- Joins a surgical arm's forearm roll to its wrist drive. Datum: where roll axis z and wrist axis y cross.
- Below: mounting face at z -86 with a 16 mm pilot, 2 mm high; six M3 on a 25 mm circle from 30°, 3 mm dowel at (12.5, 0).
- A lip seal for a 40 mm shaft runs at z -80.5 to -76.5.
- Wrist drive, put in from -y: 42 mm nose, shoulder at y 34; six M3 on a 49 mm circle from 0° (the x axis); body up to 62 mm across, with its circuit board at y -26.
- Bearing plate on the other side: inner face y -35; M3 at x ±21, z -30.3; 3 mm dowels at x ±29, z -23.5.
- Covers, 41.5 mm inside radius: M3 at y 40, radius 37.5, at 0°, -20° and their mirror points.
- Wires rise along z to the drive and need a tie near z -52.
- 50 N at the guide, 325 mm beyond the datum; with the weight, 26 N m at the mounting face.
- 50 a year; light.

One piece keeps the two axes square without a joint between them, so the frame is milled from solid 6061-T6, from four sides; the holes for the wire tie are drilled from a fifth.

The lower half is a hollow post, 40 mm outside to suit the seal and 34 mm inside, on a 6 mm floor for the six screws. Its section modulus is 3,000 mm³, so 26 N m gives about 9 MPa. From z -48 up, the slot for the wires opens its -y wall and leaves 1,700 mm³: about 15 MPa, where 6061-T6 yields at 240 MPa or more. The tube is there for stiffness and for the wires, which go up inside it. Two 5 mm holes at z -52 take the tie.

The post widens into a saddle under the drive. Its top is milled in steps that follow the drive's body, and a 20 mm slot lets the wires through. On the +y side the saddle rises into a 6 mm ear, 41 mm in radius, with the 42 mm seat for the drive's nose. The -y side stays open above the saddle, because the drive enters there; the bearing plate then closes it on two screws, with two dowels to place it.

The part in build123d (millimetres):

```python
"""Neck frame. A hollow post on the forearm roll's output, a saddle under the wrist drive, and the ear that seats it."""

import math
from collections import namedtuple
from dataclasses import dataclass
from functools import cache
from build123d import *

def polar(r, angle, about=(0, 0)):
    return about[0] + r * math.cos(math.radians(angle)), about[1] + r * math.sin(math.radians(angle))


def bolt_circle(d, count, first=0, about=(0, 0)):
    return [polar(d / 2, first + 360 * k / count, about) for k in range(count)]


def both_sides(*points):
    return [(side * x, z) for x, z in points for side in (1, -1)]


LONG = 310
J4_FACE = 220
WRIST_Y = 44
PLATE = 6
EAR = 5
NOSE = 10
TIGHT = 0.01
LEAD = 0.4
SLIP = 0.05
NECK_EAR_R = 41
POST_D = 40
POST_BORE = 34
SEAL_LEAD = 1
FINGER_T = 4
NECK_SCREWS = both_sides(polar(37.5, 0), polar(37.5, -20))
CAP_D = 62
CAP_T = 5.5
CAP_RIM = 2
STANDOFF = 22
JOURNAL = 15
TUBE_D = 10
ROTOR_BEARING = (JOURNAL, 24, 5)
TUBE_BEARING = (TUBE_D, JOURNAL, 4)
BRAKE_T = 10


@dataclass(frozen=True)
class Drive:
    """One size of drive. Its frame: z along the axis, zero on the output face, the motor toward -z."""
    size: int
    ratio: int
    d: float
    length: float
    out_d: float
    out_pcd: float
    out_screw: int
    pilot: float
    screws: int
    stator_d: float
    stator_length: float
    rotor_d: float
    watts: int
    brake: float
    rated: float
    peak: float
    gear_grams: int
    motor_grams: int

    pcd = property(lambda s: s.d - 6)
    nose_d = property(lambda s: s.d - 13)
    spigot_d = property(lambda s: s.d - 14)
    wave_rear = property(lambda s: 4.5 - s.length)
    wave_front = property(lambda s: s.wave_rear + min(7, s.length - 19))
    stator_front = property(lambda s: -s.length - ROTOR_BEARING[2] - 1)
    stator_rear = property(lambda s: s.stator_front - s.stator_length)
    rear = property(lambda s: s.stator_rear - 2)
    brake_rear = property(lambda s: s.rear - CAP_T - BRAKE_T)
    flange = property(lambda s: 7 if s.d > CAP_D else 10)
    shaft_rear = property(lambda s: s.brake_rear + TUBE_BEARING[2])
    board = property(lambda s: s.rear - CAP_RIM - STANDOFF)


D14 = Drive(14, ratio=100, d=55, length=26, out_d=32, out_pcd=25, out_screw=3, pilot=16, screws=6, stator_d=38, stator_length=12, rotor_d=24, watts=30, brake=0.3, rated=5.4, peak=19, gear_grams=320, motor_grams=42)
PITCH = {2: 0.4, 2.5: 0.45, 3: 0.5, 4: 0.7, 5: 0.8, 6: 1, 8: 1.25}  # ISO 261
CLEARANCE = {2.5: 2.9, 3: 3.4, 4: 4.5, 5: 5.5, 6: 6.6}  # ISO 273
HEAD = {2.5: 4.5, 3: 5.5, 4: 7, 5: 8.5, 6: 10}  # ISO 4762
ADD = Mode.ADD
CUT = Mode.SUBTRACT
X, Y, Z = Vector(1, 0, 0), Vector(0, 1, 0), Vector(0, 0, 1)


def outline(points, radius=0):
    """A polygon with rounded corners."""
    turn = sum(a[0] * b[1] - a[1] * b[0] for a, b in zip(points, [*points[1:], points[0]]))
    with BuildSketch() as s:
        Polygon(*(points if turn > 0 else points[::-1]), align=None)
        if radius:
            fillet(s.vertices(), radius)
    return s.sketch


def oblong(x0, x1, y0, y1, radius=0):
    return outline([(x0, y0), (x1, y0), (x1, y1), (x0, y1)], radius)


def disc(r, *centres):
    with BuildSketch() as s:
        with Locations(*(centres or [(0, 0)])):
            Circle(r)
    return s.sketch


def along_y(sketch, y0, y1, mode=ADD):
    """Extrudes a sketch in (x, z)."""
    extrude(Plane.XZ.offset(-min(y0, y1)) * sketch, amount=abs(y1 - y0), dir=Y, mode=mode)


def along_z(sketch, z0, z1, mode=ADD):
    extrude(Plane.XY.offset(min(z0, z1)) * sketch, amount=abs(z1 - z0), dir=Z, mode=mode)


def chamfered(profile):
    """The corners of a profile; a third number chamfers that corner."""
    points = []
    for before, corner, after in zip([profile[-1], *profile], profile, [*profile[1:], profile[0]]):
        if len(corner) == 2:
            points.append(corner)
            continue
        for other in (before, after):
            share = corner[2] / math.dist(corner[:2], other[:2])
            points.append((corner[0] + (other[0] - corner[0]) * share, corner[1] + (other[1] - corner[1]) * share))
    return points


def turned(profile, mode=ADD):
    """Revolves a profile of (radius, z) about z."""
    revolve(Plane.XZ * outline(chamfered(profile)), Axis.Z, mode=mode)


Hole = namedtuple("Hole", "kind d at way depth blind step", defaults=(False, (0, 0)))


def holes(kind, d, face, way, points, depth, blind=False, step=(0, 0)):
    """Like holes in one face; the points are its two other coordinates."""
    spot = lambda u, v: Vector(face, u, v) if way.X else Vector(u, face, v) if way.Y else Vector(u, v, face)
    return [Hole(kind, d, spot(u, v), way, depth, blind, step) for u, v in points]


def bolt_holes(size, face, way, points, depth, sink=0):
    return holes("drill", CLEARANCE[size], face, way, points, depth, step=(HEAD[size] + 1, sink))


def dowel_seats(d, face, way, points, depth=5):
    return holes("ream", d - TIGHT, face, way, points, depth, blind=True)


def pilot_drill(hole):
    """Diameter and full depth of the drill that goes before a tap or reamer."""
    d, more = (round(hole.d - PITCH[hole.d], 2), 2 * PITCH[hole.d]) if hole.kind == "tap" else (round(hole.d - 0.2, 1), 1) if hole.kind == "ream" else (hole.d, 0)
    return d, hole.depth + more * hole.blind


@cache
def hole_cutter(kind, d, depth, blind, step):
    r, (core, deep) = d / 2, pilot_drill(Hole(kind, d, None, None, depth, blind))
    flare = step[0] / 2 - r if kind == "sunk" else LEAD if kind in ("ream", "bore") else 0
    mouth = [(step[0] / 2, 0), (step[0] / 2, step[1]), (r, step[1])] if step[1] else [(r + flare, 0), (r, flare)] if flare else [(r, 0)]
    end = [(core / 2, depth), (core / 2, deep), (0, deep + core / 2 * math.tan(math.radians(20)))] if blind and kind != "bore" else [(0, depth)]
    with BuildPart() as p:
        turned([(0, 0), *mouth, (r, depth), *end])
    return p.part


def drill(*groups):
    add([hole_cutter(h.kind, h.d, h.depth, h.blind, h.step).moved(Plane(h.at, z_dir=h.way).location) for group in groups for h in group], mode=CUT)


def output_holes(drive, face, way, thick=PLATE):
    """In the plate on a gear's output: pilot, six bolts and the clocking dowel. The wires leave opposite the dowel."""
    dowel = 270 if way.Y else 0
    return {"pilot": holes("bore", drive.pilot, face, way, [(0, 0)], PLATE),
            "clock": holes("ream", 3 + SLIP, face, way, [polar(drive.out_pcd / 2, dowel)], thick),
            "output": bolt_holes(drive.out_screw, face + thick, -way, bolt_circle(drive.out_pcd, 6, dowel + 30), thick)}


def seat_holes(drive, face, way, about=(0, 0), turn=0):
    """In the wall that seats a gear whose output lies at face."""
    outer = face - NOSE + PLATE
    return {"seat": holes("bore", drive.nose_d, outer, -way, [about], PLATE),
            "mount": bolt_holes(3, outer, -way, bolt_circle(drive.pcd, drive.screws, turn + 180 / drive.screws, about), PLATE)}


NECK_ROOT = J4_FACE - LONG
POST_FOOT, SADDLE_FOOT, SADDLE_STEP, SADDLE_TOP, SADDLE_RELIEF, WIRE_WAY = NECK_ROOT + FINGER_T, -36, -33.5, -20, -24, -48
NECK_IN, NECK_OUT = WRIST_Y - NOSE, WRIST_Y - NOSE + PLATE
SADDLE_SCREWS, SADDLE_DOWELS, POST_TIE_Z = both_sides((21, -30.3)), both_sides((29, -23.5)), -52


def neck_holes():
    return {**output_holes(D14, POST_FOOT, Z), **seat_holes(D14, WRIST_Y, Y, turn=270), "shell": holes("tap", 3, NECK_OUT, -Y, NECK_SCREWS, PLATE),
            "ear": holes("tap", 3, EAR - NECK_OUT, Y, SADDLE_SCREWS, 8, blind=True), "dowels": dowel_seats(3, EAR - NECK_OUT, Y, SADDLE_DOWELS),
            "tie": holes("drill", 5, -POST_D / 2, X, both_sides((4, POST_TIE_Z)), 6)}


with BuildPart() as p:
    along_y(disc(NECK_EAR_R) & oblong(-50, 50, SADDLE_FOOT, 50), NECK_IN, NECK_OUT)
    along_y(disc(NECK_EAR_R) & oblong(-50, 50, SADDLE_FOOT, SADDLE_TOP), EAR - NECK_OUT, NECK_IN)
    for side in (1, -1):
        along_z(oblong(side * POST_D / 2, side * 50, -50, 50), SADDLE_FOOT, SADDLE_STEP, CUT)
    along_z(oblong(-POST_D / 2 - 0.2, POST_D / 2 + 0.2, EAR - NECK_OUT, NECK_OUT), SADDLE_FOOT, SADDLE_STEP)
    turned([(0, POST_FOOT), (POST_D / 2, POST_FOOT, SEAL_LEAD), (POST_D / 2, SADDLE_FOOT), (0, SADDLE_FOOT)])
    for half, end, floor in ((25, NECK_IN, -27), (17, NECK_IN, -28.5), (17, 18, -32)):
        along_z(oblong(-half, half, -60, end, 8.5), floor, 0, CUT)
    along_z(oblong(-50, 50, NECK_IN - 18, NECK_IN), SADDLE_RELIEF, 0, CUT)
    along_z(disc(POST_BORE / 2), POST_FOOT + PLATE, SADDLE_TOP, CUT)
    along_z(oblong(-10, 10, -60, 0), WIRE_WAY, SADDLE_TOP, CUT)  # way for the wires to the wrist drive
    drill(*neck_holes().values())

result = p.part
```
